A weather cover for a trailer dolly's left arm; 300 a year. Positions: x outward from the machine's middle, y from the front, z from the ground, in mm.

1. The arm fills x 337 to 447 and y 1.5 to 1141.5, with parts up to z 325.
2. Cover its top, ends and, up to y 656, its inboard side. A separate skirt hangs from the top on M6 screws at x 473, y 265, 500, 690 and 930.
3. Both arm ends have M6 threads at x 355 and 429, z 100.
4. Tyres 305 across begin at x 466; the rear one is centred at (y 1016, z 152).
5. It lifts straight up. Only a 25 mm buffer at (y 79, z 158) may be removed first.
6. From inboard, leave open the axle ends at (156, 160) and (560, 152), and an idler nut that moves between z 161 and 186 at y 261. The axles reach in to x 329, and the idler's bolt to x 327.
7. A gusset crosses the inboard side at y 574 to 659, z 84 to 89. Behind y 656 a box and a deck reach out to x 324.5, and the deck's rail, at y 920 to 1090, to x 337 with its top at z 328.5.
8. A socket enters from above at (x 374, y 286).
9. Limits: x 320 to 490, z 65 to 340.

The cover carries no machine load, so 1.5 mm DC01 is enough: laser-cut, brushed to a 0.3 mm radius on the edges of both faces, folded and powder coated. One blank makes top, nose, tail and inner wall. The outboard side stays open for the skirt.

The top lies on the deck's rail, at z 330, which leaves about 3.5 mm over the arm's highest parts, and is 161 wide, so it overhangs the tyres by some 20. The nose slopes at 45° over 76 mm and ends at z 70.

Lifting straight up decides the inner wall. It stands at x 325, clear of the arm, and its lower edge is notched over the gusset. The idler's bolt ends only 0.5 mm from the wall, so a bolt that is over length must be cut back. Windows of 38 mm show the axle ends, a 50 × 96 slot shows the idler's nut, and a 32 mm hole passes the buffer. A 25 mm hole in the top admits the socket, and a nylon snap plug shuts it against rain.

The tail is cut back to x 458 up to z 250, which clears the rear tyre by 8 mm sideways. Behind a nose of full width the front tyre's tread would turn only some 4 mm away, too little for run-out and the stones that a turf tread picks up. So the nose is cut back to x 458 as well, but only up to z 240: that clears the tread by over 20 mm, and leaves 14 mm below the crease at z 254 for the press brake to fold. Reliefs at the ends of the inner fold keep the corners from tearing. Four 6.6 mm holes take the end screws.

The model, in build123d:

```python
"""Left arm cover. It is drawn for the right arm, with x outward, and then mirrored, so its x is negative."""

from build123d import *

SIDES = (-1, 1)  # left, right
SHEET = 1.5
BEND_R = 2
FOLD = SHEET + BEND_R  # from a corner's outside to the start of its radius
SEAM = 0.25  # between two flanges of a cover; the powder coat nearly closes it
RELIEF = 2
ARM_IN, ARM_OUT = 325, 486
ARM_TOP = 330
ARM_LENGTH = 1143
NOSE = 76  # the slope, at 45 degrees
NOSE_BOTTOM, NOSE_CLIP = 70, 13
HEM_Z = 86  # lower edge of the walls
TAIL_NOTCH = (458, 250)  # x and z of the corner that clears the rear tyre
NOSE_NOTCH = (458, 240)  # the same for the front tyre; leaves enough below the crease to fold
AXLE_WINDOW = 38
IDLER_WINDOW = (258, 180, 50, 96)  # y, z, width, height
SLEEVE_WINDOW = 32
GUSSET_NOTCH = (572, 96)  # y, z
CORNER_NOTCH = (640, 135)  # y, z
PLUG_HOLE = 25
SKIRT_SCREW_X, SKIRT_SCREW_Y = 473, (265, 500, 690, 930)
BOX_FRONT = 656
PLATE = 5
INNER_X, OUTER_X = 337, 442  # inboard faces of the side plates
ARM_MID = (INNER_X + PLATE + OUTER_X) / 2
END_SCREW_PITCH, END_SCREW_Z = 74, 100
SLEEVE_AT = (79, 158)
TYRE_R = 152.4
STAGGER = 8
FRONT = (156, TYRE_R + STAGGER)
MIDDLE = (560, TYRE_R)
DRAW_X = 374
DRAW_Y = 286
CLEAR = {3: 3.4, 4: 4.5, 5: 5.5, 6: 6.6, 8: 9, 10: 11, 12: 13.5, 14: 15.5}


def folded(points, thickness=SHEET, radius=BEND_R):
    """The section of a folded strip whose metal lies to the left of a line through the points."""
    line = [Vector(p) for p in points]
    ways = [(b - a).normalized() for a, b in zip(line, line[1:])]
    lefts = [Vector(-w.Y, w.X) for w in ways]
    other = [p + (a + b) * (thickness / (1 + a.dot(b))) for p, a, b in zip(line, lefts[:1] + lefts, lefts + lefts[-1:])]
    with BuildSketch(mode=Mode.PRIVATE) as section:
        Polygon(*line, *other[::-1], align=None)
        for k in range(1, len(line) - 1):
            outside, inside = (line[k], other[k]) if ways[k - 1].cross(ways[k]).Z > 0 else (other[k], line[k])
            fillet(section.vertices().sort_by_distance(outside)[0], radius + thickness)
            fillet(section.vertices().sort_by_distance(inside)[0], radius)
    return section.sketch


def outline(*points):
    """A polygon as a sketch, whichever way round its corners are given."""
    area = sum(a[0] * b[1] - b[0] * a[1] for a, b in zip(points, points[1:] + points[:1]))
    return Polygon(*(points if area > 0 else points[::-1]), align=None)


def make_right_arm_cover():
    crease = ARM_TOP - NOSE
    edge = ARM_IN + SHEET + SEAM  # the nose's edge, behind the inner wall
    wall_from, wall_to = NOSE + FOLD, BOX_FRONT - 0.5
    with BuildPart() as cover:
        spine = folded([(ARM_LENGTH, HEM_Z), (ARM_LENGTH, ARM_TOP), (NOSE, ARM_TOP), (0, crease), (0, NOSE_BOTTOM)])
        extrude(Plane.YZ.offset(ARM_IN) * spine, amount=ARM_OUT - ARM_IN, dir=(1, 0, 0))
        with BuildSketch():  # room for the inner wall, with a relief at each end of its fold
            outline((ARM_IN, -1), (edge, -1), (edge, wall_from - RELIEF), (ARM_IN + FOLD + 1, wall_from - RELIEF), (ARM_IN + FOLD + 1, wall_from),
                    (ARM_IN + FOLD, wall_from), (ARM_IN + FOLD, wall_to), (ARM_IN + FOLD + 1, wall_to), (ARM_IN + FOLD + 1, wall_to + RELIEF), (ARM_IN, wall_to + RELIEF))
        extrude(amount=ARM_TOP, mode=Mode.SUBTRACT)
        bend = folded([(ARM_IN + 2 * FOLD, ARM_TOP), (ARM_IN, ARM_TOP), (ARM_IN, ARM_TOP - 2 * FOLD)])
        extrude(Plane.XZ.offset(-wall_from) * bend, amount=wall_to - wall_from, dir=(0, 1, 0))
        with BuildSketch(Plane.YZ.offset(ARM_IN)):  # the inner wall
            outline((0, HEM_Z), (GUSSET_NOTCH[0], HEM_Z), GUSSET_NOTCH, (CORNER_NOTCH[0], GUSSET_NOTCH[1]), CORNER_NOTCH, (wall_to, CORNER_NOTCH[1]),
                    (wall_to, ARM_TOP - FOLD), (NOSE - FOLD, ARM_TOP - FOLD), (0, crease))
            with Locations(FRONT, MIDDLE):
                Circle(AXLE_WINDOW / 2, mode=Mode.SUBTRACT)
            with Locations(IDLER_WINDOW[:2]):
                SlotOverall(IDLER_WINDOW[3], IDLER_WINDOW[2], rotation=90, mode=Mode.SUBTRACT)
            with Locations(SLEEVE_AT):
                Circle(SLEEVE_WINDOW / 2, mode=Mode.SUBTRACT)
        extrude(amount=SHEET)
        with BuildSketch(Plane.XZ):  # clipped corners of the nose, and its notch for the front tyre
            outline((edge, NOSE_BOTTOM), (edge + NOSE_CLIP, NOSE_BOTTOM), (edge, NOSE_BOTTOM + NOSE_CLIP))
            outline((NOSE_NOTCH[0] - NOSE_CLIP, NOSE_BOTTOM), (ARM_OUT, NOSE_BOTTOM), (ARM_OUT, NOSE_NOTCH[1]), NOSE_NOTCH, (NOSE_NOTCH[0], NOSE_BOTTOM + NOSE_CLIP))
        extrude(amount=-SHEET, mode=Mode.SUBTRACT)
        with BuildSketch(Plane.XZ.offset(-ARM_LENGTH)):
            outline((TAIL_NOTCH[0], HEM_Z), (ARM_OUT, HEM_Z), (ARM_OUT, TAIL_NOTCH[1]), TAIL_NOTCH)
        extrude(amount=SHEET, mode=Mode.SUBTRACT)
        with BuildSketch(Plane.XZ):  # screws in nose and tail
            with Locations(*[(ARM_MID + s * END_SCREW_PITCH / 2, END_SCREW_Z) for s in SIDES]):
                Circle(CLEAR[6] / 2)
        extrude(amount=-ARM_LENGTH, mode=Mode.SUBTRACT)
        with BuildSketch(Plane.XY.offset(ARM_TOP)):
            with Locations(*[(SKIRT_SCREW_X, y) for y in SKIRT_SCREW_Y]):
                Circle(CLEAR[6] / 2)
            with Locations((DRAW_X, DRAW_Y)):
                Circle(PLUG_HOLE / 2)
        extrude(amount=-SHEET, mode=Mode.SUBTRACT)
    return cover.part


right = make_right_arm_cover()
with BuildPart() as cover:
    mirror(right, Plane.YZ)

result = cover.part
```
